A small computer has to hang under the deck of a mobile robot, and the deck's holes don't match the computer's. This part joins the two.

Put the origin in the middle of the part. The deck offers two 5.3 mm holes, at x = −14 and x = 46, both on y = 0. They take M3 bolts, with a washer under each nut on top of the deck. Its underside is flat. The computer stands on four M2.5 standoffs with studs 3 mm long, at x = −31.5 and 26.5, y = ±24.5. Its board is 5 mm from this part and covers both bolts. A plastic cover encloses everything; its inside is 108 × 60 mm, centred on the origin.

Computer, add-on board and cover weigh about 0.1 kg, and the robot jolts over floor joints. 500 a year.

Nothing here needs more than a flat plate. It is laser-cut from 5052-H32 sheet, then drilled, tapped and countersunk in a jig.

At 106 × 58 mm it fits inside the cover with 1 mm all round. The thickness of 3.18 mm (1/8 inch sheet) follows from the standoffs: their 3 mm studs hold over their whole length, more than six turns, and end 0.18 mm short of the deck. The sheet can come 0.1 mm thinner, which still leaves 0.08 mm. A plate of 3.04 mm would leave only 0.04 mm, and in a thin sheet a stud would meet the deck before its standoff is tight.

The two M3 bolts go up through the deck, with countersunk heads in the plate's lower face. Both lie under the computer, where a raised head would take up part of the 5 mm gap to the board's soldered side. The countersinks are 1.7 mm deep, so 1.5 mm of plain hole remains above them.

Two bolts 60 mm apart stop the plate from turning and carry 0.1 kg easily. They have 2.3 mm of play in the deck's holes, so they hold by clamping, and the plate is lined up before the nuts are tightened. The corners are rounded to 3 mm.

CAD program (build123d, mm):

```python
"""Computer plate. The origin is in the middle of the face that lies against the deck; z runs down, away from the deck."""

from build123d import *

GRID = 30
COMPUTER_Y = -46
COMPUTER_BOLT_Y = (0, -2 * GRID)
TRAY, TRAY_T, TRAY_CORNER = (106, 58), 3.18, 3  # 1/8 inch sheet keeps the standoffs' 3 mm studs off the deck
PI_HOLES = (58, 49)
PI_HOLE_X = -2.5
LOW = (Align.CENTER, Align.CENTER, Align.MIN)
CUT = Mode.SUBTRACT


def corners(size):
    return [(sx * size[0] / 2, sy * size[1] / 2) for sx, sy in ((1, 1), (-1, 1), (-1, -1), (1, -1))]


PI_POSTS = [(PI_HOLE_X + x, y) for x, y in corners(PI_HOLES)]
TRAY_BOLTS = [(y - COMPUTER_Y, 0) for y in COMPUTER_BOLT_Y]


def tray_sketch():
    with BuildSketch() as sketch:
        RectangleRounded(*TRAY, TRAY_CORNER)
    return sketch.sketch


with BuildPart() as part:
    extrude(tray_sketch(), TRAY_T)
    with Locations(PI_POSTS):
        Cylinder(1.25, TRAY_T, align=LOW, mode=CUT)  # M2.5
    with Locations([(*p, TRAY_T) for p in TRAY_BOLTS]):
        CounterSinkHole(1.7, 3.36, TRAY_T, 90)  # ISO 10642 M3

result = part.part
```
